- Carries the control box of a barn robot above its two drive motors. Box and shelf go in and out as one unit, from above. With the robot's body on, they pass its hatch, which is 420 mm wide from side to side.
- Datum: the robot's centre, at the top edges of its side plates. x runs rearward, y to the right.
- The side plates are 10 mm thick and centred at y = ±195, with some scatter from welding. Each has four M6 threads in its top edge, at x = ±46 and ±64.
- Four rubber mounts with M6 studs: x = -59 and 51, y = ±45.
- The motors rise past this level. They are 84 mm across, at x = 16, y = -125 and at x = -16, y = 125.
- Box, boards and plugs weigh about 3 kg. Allow jolts of 5 g.
- Damp air. 300 a year.

The motors stand in the way of a plain rectangle, but each is shifted to one side and leaves the other free. So the shelf has a middle of 148 by 120 mm and two arms, one toward each side plate, at opposite corners. Each arm is 38 mm wide and passes its motor 10 mm clear. The outline is the same after half a turn, so the shelf fits either way round, and only the mounts, 4 mm off centre, show which way is right. From end to end the shelf measures 420 mm, just as much as the hatch. So it doesn't pass straight, but turned by 10° clockwise, seen from above, it has 9 mm to spare at each end.

The 5 g jolt acts on the box's 3 kg and on the shelf's own 1.1 kg, and puts about 100 N on each arm. At its root, 135 mm from the screws, that is at most 13.5 N m on 38 by 5 mm, or 85 MPa in bending. S235 takes this easily.

The M6 slots at the ends run across the robot with 6 mm of travel, 3 mm each way, for side plates that stand too near or too far apart. The mounts' studs screw into tapped holes, so no nuts are needed below. The plate is laser-cut, tapped and zinc-plated.

The part in OpenSCAD (millimetres):

```openscad
// Box shelf. Lies across both side plates; each arm passes a motor on its free side.

$fn = 96;
eps = 0.01;

SIDES = [-1, 1];

PLATE = 10;
TUB_Y = 190;
SIDE_OUT = TUB_Y + PLATE;
SHELF_X = 74;
SHELF_Y = 60;
SHELF_ARM = 38;
SHELF_T = 5;
SHELF_END = SIDE_OUT + 10;
SHELF_TRAVEL = 6;  // slots take up the scatter of the welded tub
SHELF_SCREWS = [for (s = SIDES, x = [46, 64]) [s * x, s * (TUB_Y + PLATE / 2)]];
BOX_X = -4;
BOX_MOUNTS = grid(110, 90);

CLEAR_M6 = 6.6;
MOUNT_D = 6;
MOUNT_HOLES = [for (p = BOX_MOUNTS) [BOX_X + p.x, p.y]];

half = [
    [SHELF_X, -SHELF_Y, 8],
    [SHELF_X, SHELF_END, 5],
    [SHELF_X - SHELF_ARM, SHELF_END, 5],
    [SHELF_X - SHELF_ARM, SHELF_Y, 15]
];

function grid(dx, dy) = [for (i = SIDES, j = SIDES) [i * dx / 2, j * dy / 2]];

function xy(c) = [c.x, c.y];

function unit(v) = v / norm(v);

// Arc in the square corner p, on the way from a to b.
function corner(a, p, b, r) =
    let (u = unit(a - p), v = unit(b - p), steps = $fn / 4)
    [for (i = [0 : steps])
        let (t = 90 * i / steps)
        p + r * (u * (1 - sin(t)) + v * (1 - cos(t)))];

// A closed outline through square corners (x, y, corner radius).
module outline(corners) {
    n = len(corners);
    polygon([
        for (i = [0 : n - 1])
            each corner(
                xy(corners[(i + n - 1) % n]),
                xy(corners[i]),
                xy(corners[(i + 1) % n]),
                corners[i][2]
            )
    ]);
}

module holes(d, points, depth) {
    for (p = points)
        translate([p.x, p.y, -eps])
            cylinder(d = d, h = depth + 2 * eps);
}

// Slots along y about the points.
module slots(d, travel, points, depth) {
    for (p = points)
        translate([p.x, p.y, -eps])
            linear_extrude(depth + 2 * eps)
                hull()
                    for (s = SIDES)
                        translate([0, s * travel / 2])
                            circle(d = d);
}

difference() {
    linear_extrude(SHELF_T)
        outline(concat(half, [for (c = half) [-c.x, -c.y, c[2]]]));
    slots(CLEAR_M6, SHELF_TRAVEL, SHELF_SCREWS, SHELF_T);
    holes(MOUNT_D, MOUNT_HOLES, SHELF_T);
}
```
